Each finger of our brick clamp needs a soft face. The finger is spring steel, 44 mm wide, and forked: two 15 mm prongs with a 14 mm slot between them. The pad goes at the very tip, flush with the end, and must not stand out sideways, as the next finger is close. It presses on the end of a fired or fly-ash brick, 53 mm wide, rough and dusty, with 205 N. Two pads share a brick that weighs 33 N, and we count on a friction of 0.4. The surface wears, so pads will be replaced in the field. A clamp has 72 of them, which makes 28,800 a year.

Natural rubber grips dusty brick and stands abrasion, and at 28,800 a year die-cutting from sheet is the cheapest way to shape it. That asks for one thickness and a plain outline.

The pad is 44 x 30 mm, the finger's full width, and bridges the slot, so both prongs press through one piece. Only the prongs back it: 2 x 15 x 30 = 900 mm², so the pressure is 205 / 900 = 0.23 MPa, which rubber bears without creeping out.

At 5 mm it can give about half a millimetre over the brick's rough end and still has depth to wear. Two faces at 0.4 hold 164 N, five times the brick's weight. Corners have a 3 mm radius, as square ones peel first. It is bonded on, so no screw head can wear through to the brick.

CAD program (FreeCAD, mm):

```python
"""Grip pad."""

import FreeCAD as App
import Part
from FreeCAD import Vector

FINGER_W = 44
PAD_H = 30
PAD_R = 3
PAD_T = 5

pad = Part.makeBox(FINGER_W, PAD_H, PAD_T, Vector(-FINGER_W / 2, -PAD_H / 2, 0))
corners = [e for e in pad.Edges if e.BoundBox.ZLength > PAD_T / 2]
result = pad.makeFillet(PAD_R, corners)
Part.show(result)
```
